On a soldering robot, a solder-wire needle hangs beside the hot tip. This piece hangs it from an arm on the iron, so that the needle can be set in height and turned.

- The arm is 10 mm thick, with a vertical hole of 4.1 mm and an M3 set screw from the side.
- The needle's swivel, 9 mm across, has a 4.1 mm cross hole and is clamped by a screw. Its centre hangs 34 mm below the arm's underside.
- For longer tips it must be possible to lower it by a further 20 mm.
- A round holder, 37 mm across, stands above the arm with its axis 22 mm from the hole's.
- If the wire jams, the feeder pushes with up to 23 N, along a line 41 mm from the point where the piece leaves the arm, or 55 mm when it is lowered.
- Flux smoke, and heat from the tip.
- 300 a year.

A jam with the needle lowered sets the strength: 23 N × 55 mm = 1,265 N mm where the rod leaves the arm. At 4 mm diameter that is 1,265 / 6.28 = 201 MPa, under the yield point of annealed stainless steel 303, about 240 MPa. At 3 mm it would be 477 MPa, and the rod would take a set.

A plain round rod lets the arm and the swivel each slide and turn before they are locked, so height and direction need no further parts. It has 0.1 mm of play in both holes.

The rod is 75 mm long. It reaches just through the swivel below, and stands 26 mm above the arm. That upper length is the reserve for lowering the needle, and it passes the holder with 1.5 mm to spare.

It is cut from bar on a lathe, with 0.3 mm chamfers so that it enters the holes, then tumbled and passivated.

The model, in FreeCAD:

```python
"""Drop rod. It stands on the Z axis, Z up; the arm's underside lies at z = -67."""

import FreeCAD as App
import Part
from FreeCAD import Vector

ROD_Z = (-106, -31)
ROD_D = 4


def spun(profile):
    points = [Vector(x, 0, z) for x, z in profile]
    face = Part.Face(Part.makePolygon(points + points[:1]))
    return face.revolve(Vector(0, 0, 0), Vector(0, 0, 1), 360)


ROD_PROFILE = [
    (0, ROD_Z[0]),
    (ROD_D / 2 - 0.3, ROD_Z[0]),
    (ROD_D / 2, ROD_Z[0] + 0.3),
    (ROD_D / 2, ROD_Z[1] - 0.3),
    (ROD_D / 2 - 0.3, ROD_Z[1]),
    (0, ROD_Z[1]),
]


def make_drop_rod():
    return spun(ROD_PROFILE)


result = make_drop_rod()
Part.show(result)
```
